Two cables, 13 and 9 mm thick, come up through the middle of the turret's deck and run outward to a motor. Please design the support that they are tied to, so that they cross the deck about 90 mm above it and don't pull on the harness below.

Measure from the turret's vertical axis and the deck's flat top. A ring 8 mm high covers the deck out to a radius of 89 mm. On the side where the cables leave, the deck's own screws begin 153 mm out. Between the two the iron is free and may be tapped. To the sides, keep within 55 mm of the cables' line.

The cables weigh little, but a fitter may lean on the support with 200 N. It turns with the deck in a dusty hall. Yearly need: 200.

An angle of 4 mm mild steel sheet does this with one bend: laser-cut, bent, tumbled so that no edge cuts a cable, and powder-coated.

The upright stands 92 mm from the axis, just clear of the ring, and the foot points outward, where the deck is free. It ends at 138 mm, before the deck's screws. Two M8 screws hold it, 44 mm apart.

The upright is 84 mm high and 80 wide, so cables laid over its top edge run at about 90 mm. Six 8 mm holes in two rows take the ties. Their columns are 24 mm apart, and a cable lies between two of them, with its tie passing on both sides.

A push of 200 N at the top bends the upright just above the bend. With a lever of 76 mm and a section of 80 by 4 mm, that is about 70 MPa, a third of what S235 bears. The free corners have a radius of 8 mm.

The model, in build123d:

```python
"""Cable bracket."""

import math
from typing import NamedTuple
from build123d import *

LEAD_IN = 0.8
PITCH = {3: 0.5, 4: 0.7, 5: 0.8, 6: 1, 8: 1.25, 10: 1.5, 12: 1.75, 16: 2, 20: 2.5}
CLEAR = {3: 3.4, 4: 4.5, 5: 5.5, 6: 6.6, 8: 9, 10: 11, 12: 13.5, 16: 17.5, 20: 22}
POINT = 140  # the drills' point
DOWN = (0, 0, -1)
AFT = (1, 0, 0)


def level(points, z):
    return [(x, y, z) for x, y in points]


class Round(NamedTuple):
    """A boss that an outline runs round; a plain (x, y, radius) in an outline is a rounded corner."""
    x: float
    y: float
    r: float


class Holes(NamedTuple):
    """Like holes: drill, flat (flat bottom), tap, ream, seat (H7, with a lead-in), recess (milled) or groove."""
    kind: str
    d: float
    depth: float
    at: list
    way: tuple = DOWN
    through: bool = False
    fine: float = 0
    both: bool = False  # a lead-in at the far end too

    @property
    def pitch(self):
        return self.fine or PITCH[self.d]

    @property
    def drill(self):
        """Diameter and full depth of the drilled hole."""
        if self.kind == "tap":
            return round(round((self.d - self.pitch) * 10 + 0.01) / 10, 1), self.depth + 3 * self.pitch * (not self.through)
        if self.kind == "ream":
            return self.d - 0.3, self.depth + 2 * (not self.through)
        return self.d, self.depth


BRACKET_X, BRACKET_SHEET, BRACKET_WIDE, BRACKET_FOOT, BRACKET_HIGH, BRACKET_SCREWS = 92, 4, 80, 46, 84, [(124, -22), (124, 22)]
BRACKET_TIES, BRACKET_TIE = [(y, z) for y in (-24, 0, 24) for z in (52, 70)], 8


def outline(knots):
    """A face from corners (x, y, radius) and bosses, taken anticlockwise."""
    runs = []
    for a, b in zip(knots, [*knots[1:], knots[0]]):
        ra, rb = (k.r if isinstance(k, Round) else 0 for k in (a, b))
        span = Vector(b[0] - a[0], b[1] - a[1])
        way = span.normalized().rotate(Axis.Z, math.degrees(math.asin((ra - rb) / span.length)))
        out = Vector(way.Y, -way.X)
        runs.append([Vector(a[0], a[1]) + out * ra, Vector(b[0], b[1]) + out * rb, way])
    arcs = []
    for k, knot in enumerate(knots):
        before, after = runs[k - 1], runs[k]
        if not isinstance(knot, Round):
            cut = knot[2] * math.tan(math.radians(before[2].get_angle(after[2])) / 2)
            before[1], after[0] = before[1] - before[2] * cut, after[0] + after[2] * cut
        arcs.append([Edge.make_tangent_arc(before[1], before[2], after[0])] if knot[2] else [])
    return Face(Wire([edge for arc, run in zip(arcs, runs) for edge in (*arc, Edge.make_line(run[0], run[1]))]))


def turned(profile):
    """A solid of revolution about z from (r, z) or (r, z, blend)."""
    with BuildPart() as part:
        revolve(Plane.XZ * outline([(*p, 0)[:3] for p in profile]), Axis.Z)
    return part.part


def frame(at, way):
    """The place of a hole or screw that enters along way."""
    return Location(Plane(at, z_dir=-Vector(way)))


def cutters(*tables):
    """What the machining takes out for these holes."""
    out = []
    for holes in (h for table in tables for h in table):
        r, (drill, deep) = holes.d / 2, holes.drill
        profile = [(0, 0), (r + LEAD_IN, 0), (r, -LEAD_IN)] if holes.kind == "seat" else [(0, 0), (r, 0)]
        profile += [(r, LEAD_IN - holes.depth), (r + LEAD_IN, -holes.depth)] if holes.both else [(r, -holes.depth)]
        if holes.through or holes.kind in ("flat", "seat", "recess", "groove"):
            profile.append((0, -holes.depth))
        else:
            profile += [(drill / 2, -holes.depth), (drill / 2, -deep)] * (deep > holes.depth)
            profile.append((0, -deep - drill / 2 / math.tan(math.radians(POINT / 2))))
        shape = turned(profile)
        out.append([frame(at, holes.way) * shape for at in holes.at])
    return out


def machine(*tables):
    """Cuts these holes from the piece being built."""
    for group in cutters(*tables):
        add(group, mode=Mode.SUBTRACT)


BRACKET_BEND, BRACKET_CORNER = BRACKET_SHEET, 8

t, x = BRACKET_SHEET, BRACKET_X
side = [(x, 0, BRACKET_BEND + t), (x + BRACKET_FOOT, 0, 0), (x + BRACKET_FOOT, t, 0), (x + t, t, BRACKET_BEND), (x + t, BRACKET_HIGH, 0), (x, BRACKET_HIGH, 0)]
with BuildPart() as bracket:
    extrude(Plane.XZ * outline(side), BRACKET_WIDE / 2, both=True)
    fillet(bracket.edges().filter_by(Axis.X).group_by(Axis.Z)[-1] + bracket.edges().filter_by(Axis.Z).group_by(Axis.X)[-1], BRACKET_CORNER)
    machine([Holes("drill", CLEAR[8], t, level(BRACKET_SCREWS, t), through=True), Holes("drill", BRACKET_TIE, t, [(x, *p) for p in BRACKET_TIES], AFT, True)])

result = bracket.part
```
